People will lean on the nose of our load port, a formed ABS shell with 3 mm walls. This part ties the shell to the stage base behind it. Two stand under each of its two sloping pads, at x ±90 and ±160.

Measured with y from the shut door's face (the operator is at -y) and z from the floor:

- The pad's inside is a plane that falls towards the operator at 43°. It passes through y -439, z 830 and is flat for 40 mm either way along the slope.
- The stage base has its underside at z 820 and its front edge at y -402. For each lug it offers M4 threads, open below, at y -392 and -366.

Take 300 N straight down at y -439 on a single lug. No fixing may show on the pads, and the nose must come off from below. Yearly need: 2,400.

No screw may show on the pad, so the lug is a rib glued to its inside. The sloping edge is 68 long and 12 wide, which gives 816 mm² of bond. A tail 16 high runs back under the stage base and takes two M4 screws from below, so nose and lugs come off together.

The tail is weakest at the front screw hole, where 7.5 of its 12 mm width is left. The load acts 47 mm in front of it: 300 × 47 / (7.5 × 16² / 6) = 44 MPa. Aluminium 6061-T6 bears that easily.

The whole outline is flat, so it is milled from plate in one profile and then drilled and anodised. The upright back stands 4 mm in front of the base. That leaves room for a 3.5 radius in the inner corner, which a cutter can reach and which stays off the base's edge.

The model, in OpenSCAD:

```openscad
// Nose lug. A rib bonded under a pad of the nose, and screwed to the stage base from below.

$fn = 96;

FORMED_WALL = 3;
WASHER_T = 0.8;
DECK_TOP = 862;
DECK_FRONT = -406;
BASE_BOTTOM = 820;
NOSE_DRAFT = 3;
PAD_TOP_Y = -409;
PAD_TIP = [-484, 792.5];
LUG_W = 12;
LUG_FOOT = BASE_BOTTOM - 16;
LUG_TAIL = -354;
LUG_BOND = [10, 78];  // the bond runs this far down the pad
LUG_FILLET = 3.5;

PAD_TOP_Z = DECK_TOP - (DECK_FRONT - PAD_TOP_Y) * tan(NOSE_DRAFT);
PAD_TOP = [PAD_TOP_Y, PAD_TOP_Z];
PAD_DOWN = (PAD_TIP - PAD_TOP) / norm(PAD_TIP - PAD_TOP);
PAD_INWARD = [-PAD_DOWN[1], PAD_DOWN[0]];

CLEARANCE = 4.5;
SCREW_LENGTH = 25;
SCREWS_Y = [-392, -366];

// The point (y, z) on the inner face of the pad, this far down from its top.
function under_pad(down) = PAD_TOP + down * PAD_DOWN + FORMED_WALL * PAD_INWARD;

top = under_pad(LUG_BOND[0]);
toe = under_pad(LUG_BOND[1]);

// The rib's side view, drawn in y, z, with its inner corner rounded.
module outline() {
    offset(r = -LUG_FILLET)
        offset(delta = LUG_FILLET)
            polygon([
                [LUG_TAIL, LUG_FOOT],
                [LUG_TAIL, BASE_BOTTOM],
                [DECK_FRONT, BASE_BOTTOM],
                [DECK_FRONT, top[1]],
                top,
                toe,
                [toe[0], LUG_FOOT]
            ]);
}

// Clearance holes for the screws, from their heads' seats up.
module clear() {
    for (y = SCREWS_Y)
        translate([0, y, LUG_FOOT - WASHER_T])
            cylinder(d = CLEARANCE, h = SCREW_LENGTH);
}

difference() {
    rotate([90, 0, 90])
        linear_extrude(height = LUG_W, center = true)
            outline();
    clear();
}
```
